Each side plate of a tracked machine is 6 mm thick and 301 mm high where a track support meets its outer face. The support is 100 mm wide and 80 mm high, centred 50 mm above the plate's bottom edge. In the worst case one support carries 2.5 kN upward, 111 mm out from the plate, and tries to fold the plate. This piece stiffens the plate's inner face behind the support, over the full height. Rocking levers pass inside, so it must stay within 45 mm of the plate. At the front it also meets two level corner plates, 60 and 290 mm above the bottom edge. The maker needs 400 a year, for muddy outdoor work.

The support's moment is 2.5 kN × 111 mm = 278 N m. A 100 mm strip of the 6 mm plate has a section modulus of only 600 mm³ and would see over 460 MPa, so the plate cannot do this alone.

A flat rib set edgewise puts material where it counts. With 36 mm of depth and 6 mm of thickness, strip and rib together reach about 2,850 mm³, and the stress drops to about 98 MPa. The depth also leaves 9 mm to the room limit.

The rib runs the plate's whole 301 mm. It keeps its full depth up to 221 mm, past the support, then tapers to 12 mm at the top. It is laser-cut from S235, the same steel as the plate it is welded to, with its free corners rounded.

CAD program (build123d, mm):

```python
"""Upright rib. Welded edgewise to the side plate's inside, behind each track support.
Drawn lying flat: x runs inward from the plate's inner face, y up from its bottom edge."""

from build123d import *

PLATE = 6  # thickness of the side plate and of this rib
BEND_R = 8
SHELF_Z = 385
FRAME_TOP = SHELF_Z - PLATE - BEND_R
FRAME_BOTTOM = 70
RIB_W = 36


def outline(corners, plane=Plane.XY):
    """A polygon through corners (u, v) or (u, v, radius)."""
    with BuildSketch() as shape:
        Polygon(*[c[:2] for c in corners], align=None)
        for u, v, r in (c for c in corners if len(c) == 3):
            fillet(shape.vertices().sort_by_distance((u, v, 0))[0], r)
    return plane * shape.sketch


def plate(plane, corners, thick, mode=Mode.ADD):
    extrude(outline(corners, plane), thick, dir=plane.z_dir, mode=mode)


high = FRAME_TOP - FRAME_BOTTOM
with BuildPart() as rib:
    plate(Plane.XY, [(0, 0), (RIB_W, 0, 15), (RIB_W, high - 80, 20), (12, high, 4), (0, high)], PLATE)

result = rib.part
```
